Fixed half of a snowmobile's variable driven pulley. Sizes in mm; z outboard from the halves' meeting plane; angles anticlockwise from one roller.

- Belt flank: radius 63 to 135, rising 18; 2,700 N at radius 125.
- Post: 39.08 seat, z −7.5 to 35.5, 44 x 2.5 collar below; knurled up to z 14 for the torque, ground above; 300 N m.
- Spring seat: 56 to 68 ring at z 6; 1,260 N. Stop sleeve at z 38.5.
- Two opposed 22 rollers, z 29, radius 41.3 to 57; 2,600 N each. M10 x 1 screws from radius 74, with 8 mm tips ending at 35.5; washer tabs hook over 8.5 above their axes.
- Four cam legs, radius 41.7 to 54.5, at −38 to −18 and 53.5 to 76.3 degrees and opposite, sink 28.5 while turning 45.6 degrees clockwise, led by the cam's ramps on the rollers, and turn 1.5 further on overrun.
- Reverse catches: 45-degree noses at 4.6 degrees, z −1 to 5.
- Two back cams, radius 43.4 to 54.2, at 17.6 to 53.5 degrees and opposite, move with the legs. In reverse, with the halves shut, they turn 20 degrees clockwise without sinking and hook over the noses; on overrun they slide along the noses' undersides, which have the ramps' lead of 225.
- Recess below: radius 61.5, floor −8.5 to −11.
- 8,000 rpm.

The legs sweep most of the ring between hub and belt flank, so the hub can hang on only four spokes: two tall ones at 78 to 93 degrees and opposite, up to 32.5 mm high, and two low ones under the rollers. Each low spoke's end forms the reverse nose. They carry the belt's tilting load, so they are solid with blended roots. That is too thick for pressure die casting; the sheave is gravity die cast in A356, heat treated to T6.

The floor and spokes reach down to z −10, 1 mm above the recess, for depth. A 4.5 mm web with twelve swept 3 mm ribs carries the flank. The hub wall rises to two pads for the screws, and the spring well's wall holds their tips, so each axle is supported at both ends. A milled face at radius 57.2 takes the rollers' outward thrust. The pads' top edges are chamfered 1 mm to clear the washer tabs' bends.

Cone, rim and bore are turned; shallow rim drillings balance it.

The model, in build123d:

```python
"""Fixed sheave."""

from functools import cache
from math import atan, cos, degrees, hypot, radians, sin, tan
from build123d import *

GRAVITY_STOCK = 1.1
DRAFT = 2.3
LEAD = 225  # of the ramps: 36.7 degrees at the middle of the rollers
RISE = LEAD / 360
SHEAVE_R, LAND_R, HUB_R = 135, 123, 26
CONE_R = 63  # the belt face starts at a flat ring, where the sheaves meet
CONE_H, RIM_Z, WEB = 18, 23, 4.5  # a groove of 28 degrees, 36 wide at the rim
CONE_ANGLE = round(degrees(atan(CONE_H / (SHEAVE_R - CONE_R))))
RIM_EDGE = [(SHEAVE_R - 0.4, CONE_H - 0.1), (SHEAVE_R, CONE_H + 0.4), (SHEAVE_R, RIM_Z - 0.8), (SHEAVE_R - 0.4, RIM_Z)]
RIB_Z, RIB_W, RIBS, RIB_AT = 22.5, 3, 12, 17
RIB_PATH = [(60, 0.6), (101, -5), (126, -11.2)]  # radius, degrees from RIB_AT
WALL_IN, WALL_OUT, POCKET_CORNER, POCKET_FILLET, CAST_ROUND = 58.8, 65, 4, 2.2, 0.8
BALANCE_R, BALANCE_D, BALANCE_DEPTH = 129, 9, 3  # each sheave is balanced by itself, with drillings placed anew on each casting
BOSSES = [RIB_PATH[1], (84, -2.3)]  # the ribs take them in turn
BOSS_D, BOSS_HOLE = 9, 4
EJECTOR_R, EJECTOR_AT, EJECTOR_D, MARK = 100.5, -1.5, 7, 0.3
BALANCE_AT = (105.5, 126.5, 133)
PAD_X, PAD_W, PAD_Z, PAD_FACE, HUMP_W = 74, 22, 37.5, 9.5, 82
PAD_CHAMFER = 1  # clears the bend of the tab washer's key
THRUST_X, THRUST_W, THRUST_Z, THRUST_R = 57.2, 20, 21.5, 3  # the milled face that a roller's hub runs on
WELL_IN, WELL_OUT = 35.2, 39.5
WELL_FLOOR, HUB_Z = 6, 38.5
BELLY_Z, BELLY_R, APRON_R, APRON_Z, APRON_FILLET = -10, 46, 60.5, -5.5, 1.2  # floor, spokes and hub wall reach into the other sheave's recess
WINDOW_IN, WINDOW_OUT, WINDOW_DRAFT = 40.1, 58, 1.5  # at the nose's tip, where the die parts
TALL_SPOKE, SPOKE_FILLET, LOW_FILLET = (78.2, 93.2), 5, 4  # its sides in degrees
SPOKE_MID = sum(TALL_SPOKE) / 2
LOW_BACK, LOW_TOP, NOSE_AT, NOSE_Z = -16.4, 22, 4.6, -GRAVITY_STOCK  # the low spoke, and the nose that meets the back cam
CATCH_H, CATCH_SLOPE = 6, 1.2  # the nose's upper face, in mm and degrees a mm: 45 degrees at its middle
HUB_MARKS = [(49, SPOKE_MID, 7), (62.3, 136.5, 5)]  # ejector marks: radius, degrees, diameter
ROLLER_Z = 29
AXLE_D = 8
SCREW_D = 10
SCREW_L = 40
BOLT_R = 48
SEAT_D = 39
COLLAR_H = 2.5
COLLAR_ROOM = 45
SEAT_Z = BELLY_Z + COLLAR_H
EDGE = 0.5
UP = (Align.CENTER, Align.CENTER, Align.MIN)
DOWN = (Align.CENTER, Align.CENTER, Align.MAX)


def polar(r, angle):
    return r * cos(radians(angle)), r * sin(radians(angle))


def profile(*corners, on=Plane.XZ):
    """A closed outline; a third number rounds that corner."""
    with BuildSketch(on) as sketch:
        Polygon(*[tuple(c[:2]) for c in corners], align=None)
        for c in corners:
            if c[2:]:
                fillet(sketch.vertices().sort_by_distance(c[:2])[0], c[2])
    return sketch.sketch


def turned(*corners):
    """The solid of an outline of (radius, z) corners."""
    with BuildPart() as solid:
        revolve(profile(*corners), Axis.Z)
    return solid.part


def wrapped(*corners):
    """The solid with radial sides of an outline of (degrees, z) corners; a third number rounds that edge."""
    middle = (min(c[0] for c in corners) + max(c[0] for c in corners)) / 2
    with BuildPart() as solid:
        loft([profile(*[(x * tan(radians(c[0] - middle)), c[1]) for c in corners], on=Plane.YZ.offset(x)) for x in (28, 64)])
        for angle, z, radius in [c for c in corners if c[2:]]:
            fillet(solid.edges().sort_by_distance((*polar(BOLT_R, angle - middle), z))[0], radius)
    return solid.part.rotate(Axis.Z, middle)


def web_z(r):
    """Height of a sheave's back."""
    return WEB + CONE_H * (r - CONE_R) / (SHEAVE_R - CONE_R)


def pocket(first, wall_out, bosses):
    """The room between rib number first and the next one."""
    with BuildPart() as room:
        with BuildSketch(Plane.XY.offset(RIB_Z)) as plan:
            Circle(LAND_R - 0.5)
            Circle(wall_out, mode=Mode.SUBTRACT)
            for k in (first, first + 1):
                root = RIB_AT + k * 360 / RIBS
                SlotArc(Edge.make_three_point_arc(*[polar(r, root + a) for r, a in RIB_PATH]), RIB_W, mode=Mode.SUBTRACT)
                if bosses:
                    r, a = bosses[k % 2]
                    with Locations(polar(r, root + a)):
                        Circle(BOSS_D / 2, mode=Mode.SUBTRACT)
            add(plan.faces().sort_by(SortBy.AREA)[0], mode=Mode.REPLACE)
            fillet(plan.vertices(), POCKET_CORNER)
        extrude(amount=WEB - 1 - RIB_Z)
        draft(room.faces().filter_by(GeomType.CYLINDER), Plane.XY.offset(RIB_Z), -DRAFT)
        add(turned((50, -1), (SHEAVE_R, -1), (SHEAVE_R, web_z(SHEAVE_R)), (50, web_z(50))), mode=Mode.SUBTRACT)
        fillet([e for e in room.edges() if max(v.Z for v in e.vertices()) < RIB_Z - 0.1], POCKET_FILLET)
    return room.part


def cast_edge(stock):
    """The corner of a sheave's rim at which its die parts."""
    return SHEAVE_R + stock, CONE_H - 0.75 * stock


def dish(wall_in, wall_out, stock, bosses=()):
    """What both sheaves share as cast: cone, rim, ribs and hub wall."""
    with BuildPart() as part:
        add(turned((wall_in - 0.8, -stock), (CONE_R, -stock), cast_edge(stock), (SHEAVE_R + stock - 0.2, RIM_Z + stock),
                   (LAND_R + 0.6 + stock, RIM_Z + stock), (LAND_R + 0.5, RIB_Z), (wall_in, RIB_Z, CAST_ROUND)))
        pair = pocket(0, wall_out, bosses), pocket(1, wall_out, bosses)
        add([room.rotate(Axis.Z, a, transform=True) for room in pair for a in range(0, 360, 720 // RIBS)], mode=Mode.SUBTRACT)
        tops = part.edges().filter_by_position(Axis.Z, RIB_Z, RIB_Z)
        fillet([e for e in tops if wall_in + 1 < hypot((e @ 0.5).X, (e @ 0.5).Y) < LAND_R], CAST_ROUND)
    return part.part


def dish_stock(*inner):
    """What the lathe takes off cone and rim, and on through those corners."""
    return turned(*inner, (CONE_R, 0), *RIM_EDGE, (LAND_R, RIM_Z), (LAND_R, RIM_Z + 2), (SHEAVE_R + 2, RIM_Z + 2), (SHEAVE_R + 2, inner[0][1]))


def balance_drillings(angles):
    with BuildPart() as holes, Locations([(*polar(BALANCE_R, a), RIM_Z) for a in angles]):
        Cylinder(BALANCE_D / 2, BALANCE_DEPTH, align=DOWN)
    return holes.part


def roller_axis(x):
    """A plane square to the roller's axis, looking outward, its y up."""
    return Plane((x, 0, ROLLER_Z), x_dir=(0, 1, 0), z_dir=(1, 0, 0))


def hump():
    """The hub wall rises to the pad that carries a roller's screw."""
    foot, top = (HUMP_W / 2 + 2, RIB_Z - 1), (PAD_W / 2, PAD_Z - 0.4)
    with BuildPart() as part:
        add(turned((WALL_IN, RIB_Z - 1), (WALL_OUT, RIB_Z - 1), (WALL_OUT - 0.8, PAD_Z + 1), (WALL_IN + 0.6, PAD_Z + 1)))
        extrude(profile((-foot[0], foot[1]), foot, top, (-top[0], top[1]), on=Plane.YZ), PAD_X, dir=(1, 0, 0), mode=Mode.INTERSECT)
        fillet([e for e in part.edges() if e.geom_type != GeomType.LINE and e.center().Z > RIB_Z + 2], CAST_ROUND)
    return part.part


def pad():
    inner, outer = THRUST_X - 0.8, PAD_X + 0.8
    with BuildPart() as part:
        with BuildSketch(Plane.XY.offset(PAD_Z)), Locations((inner, 0)):
            RectangleRounded(outer - inner, PAD_W, 2, align=(Align.MIN, Align.CENTER))
        extrude(amount=NOSE_Z - PAD_Z)
        draft([f for f in part.faces() if abs(f.normal_at().Z) < 0.5], Plane.XY.offset(PAD_Z), 1.5)
        fillet(part.edges().group_by(Axis.Z)[-1], 1.5)
        add(turned((APRON_R, -2), (SHEAVE_R, -2), (SHEAVE_R, WEB - 1), (APRON_R, WEB - 1)), mode=Mode.SUBTRACT)
    with BuildPart() as foot:  # its blend into the web
        add(part.part)
        add(turned((50, 0), (CONE_R, 1), (outer + 6, WEB), *[(r, web_z(r) - 0.2) for r in (outer + 6, 50)]))
        fillet([e for e in foot.edges(Select.NEW) if e.center().Z > web_z(hypot(e.center().X, e.center().Y)) - 0.5], POCKET_FILLET + 0.6)
        Cylinder(WALL_OUT - 2, 2 * HUB_Z, mode=Mode.SUBTRACT)
        add(part.part)
    return foot.part


def nose_top(z):
    """The corner at that height on the nose's upper face, over which the back cam's beak hooks."""
    return NOSE_AT - CATCH_SLOPE * (z - NOSE_Z), z


def nose_under(z):
    """The same on its lower face, which slides on the back cam."""
    return NOSE_AT + 0.4 + (z - NOSE_Z) / RISE, z


def window(height, *low_spoke):
    """The room between the tall spokes, so far above or below the parting. The low spoke crosses it; all roots are blended."""
    parting, start, span = Plane.XY.offset(NOSE_Z), TALL_SPOKE[1] - 180, 180 + TALL_SPOKE[0] - TALL_SPOKE[1]
    with BuildPart() as room:
        with BuildSketch(parting) as plan:
            with BuildLine():
                inner, outer = CenterArc((0, 0), WINDOW_IN, start, span), CenterArc((0, 0), WINDOW_OUT, start, span)
                Line(inner @ 0, outer @ 0)
                Line(inner @ 1, outer @ 1)
            make_face()
            fillet(plan.vertices(), SPOKE_FILLET)
        extrude(amount=height)
        draft([f for f in room.faces() if abs(f.normal_at().Z) < 0.5], parting, -WINDOW_DRAFT if height > 0 else WINDOW_DRAFT)
        add(wrapped(*low_spoke), mode=Mode.SUBTRACT)
        fillet([e for e in room.edges(Select.NEW) if abs(hypot(e.center().X, e.center().Y) - BOLT_R) > 5], LOW_FILLET)
    return room.part


def hub():
    """Post seat, spring well and apron, tied by two tall spokes, and by two low ones under the rollers. All four are solid."""
    apron, bore = APRON_R + GRAVITY_STOCK, SEAT_D / 2 - GRAVITY_STOCK
    knee = nose_top(NOSE_Z + CATCH_H + 1.4)
    room = window(HUB_Z - NOSE_Z, (LOW_BACK, NOSE_Z - 1), nose_top(NOSE_Z - 1), (*knee, 5), (knee[0] - 0.4, LOW_TOP - 5, 3), (LOW_BACK + 0.6, LOW_TOP, 2))
    with BuildPart() as part:
        add(turned((0, BELLY_Z), (BELLY_R, BELLY_Z), (apron - 0.2, APRON_Z), (apron, NOSE_Z, 1), (CONE_R, NOSE_Z), (CONE_R, RIB_Z),
                   (WELL_OUT + 0.3, RIB_Z, 3), (WELL_OUT, PAD_Z, 1.5), (WELL_IN + 1, PAD_Z, CAST_ROUND), (WELL_IN, WELL_FLOOR, 1.2),
                   (HUB_R + 0.8, WELL_FLOOR, 1.2), (HUB_R, HUB_Z, 1), (bore, HUB_Z), (bore - 1.5, WELL_FLOOR, 6), (0, WELL_FLOOR)), rotation=(0, 0, SPOKE_MID))
        with PolarLocations(0, 2):
            add(room, mode=Mode.SUBTRACT)
    return part.part


def lower_window():
    deep = BELLY_Z - 0.3
    return window(deep - NOSE_Z, (LOW_BACK - 0.4, NOSE_Z + 1), nose_under(NOSE_Z + 1), nose_under(deep - 0.3), (LOW_BACK - 0.1, deep - 0.3))


def screw_lead(shank=1):
    """The pin that cores a roller screw's hole through the pad."""
    r, depth = AXLE_D / 2, PAD_X - THRUST_X + 3.5
    return roller_axis(PAD_X + 1.5).location * turned((0, shank), (r - 0.2, shank), (r - 0.2, 0), (r - 1, -depth), (0, -depth))


@cache
def fixed_casting():
    with BuildPart() as part:
        add(dish(WALL_IN + 2, WALL_OUT, GRAVITY_STOCK, BOSSES))
        add(hub())
        with PolarLocations(0, 2):
            add(hump())
            add(pad())
            add([lower_window(), screw_lead()], mode=Mode.SUBTRACT)
        for k, (r, a) in enumerate(BOSSES):
            with Locations((0, 0, RIB_Z)), PolarLocations(r, RIBS // 2, RIB_AT + k * 360 / RIBS + a):
                Cone(BOSS_HOLE / 2 - 0.4, BOSS_HOLE / 2, RIB_Z - web_z(r) - 2, align=DOWN, mode=Mode.SUBTRACT)
        with Locations((0, 0, web_z(EJECTOR_R) - MARK)), PolarLocations(EJECTOR_R, RIBS // 2, EJECTOR_AT), Locations(Rot(Y=-CONE_ANGLE)):
            Cone(EJECTOR_D / 2 - MARK, EJECTOR_D / 2 + MARK, 2 * MARK, align=UP, mode=Mode.SUBTRACT)
        for r, a, d in HUB_MARKS:
            with Locations((0, 0, RIB_Z)), PolarLocations(r, 2, a):
                Cone(d / 2 - MARK, d / 2, MARK, align=DOWN, mode=Mode.SUBTRACT)
    return part.part


with BuildPart() as part:
    add(fixed_casting())
    add(dish_stock((APRON_R, BELLY_Z), (APRON_R, 0, APRON_FILLET)), mode=Mode.SUBTRACT)
    add(turned((0, BELLY_Z), (COLLAR_ROOM / 2, BELLY_Z), (COLLAR_ROOM / 2, SEAT_Z), (SEAT_D / 2 + EDGE, SEAT_Z), (SEAT_D / 2, SEAT_Z + EDGE),
               (SEAT_D / 2, HUB_Z), (0, HUB_Z)), mode=Mode.SUBTRACT)
    with BuildSketch(Plane.XY.offset(THRUST_Z)), PolarLocations(THRUST_X - THRUST_R, 2):
        SlotOverall(THRUST_W, 2 * THRUST_R, rotation=90)
    extrude(amount=PAD_Z, mode=Mode.SUBTRACT)
    with PolarLocations(0, 2), Locations(roller_axis(PAD_X)):
        Box(PAD_W + 2, 2 * PAD_FACE, 2, align=UP, mode=Mode.SUBTRACT)
        Cylinder(SCREW_D / 2, PAD_X - THRUST_X + 2, align=DOWN, mode=Mode.SUBTRACT)
        Cylinder(AXLE_D / 2, SCREW_L + 2, align=DOWN, mode=Mode.SUBTRACT)
        with Locations((0, PAD_Z - ROLLER_Z)):
            side = hypot(PAD_CHAMFER, PAD_CHAMFER)
            Box(PAD_W + 2, side, side, rotation=(45, 0, 0), mode=Mode.SUBTRACT)
    add(balance_drillings(BALANCE_AT), mode=Mode.SUBTRACT)

result = part.part
```
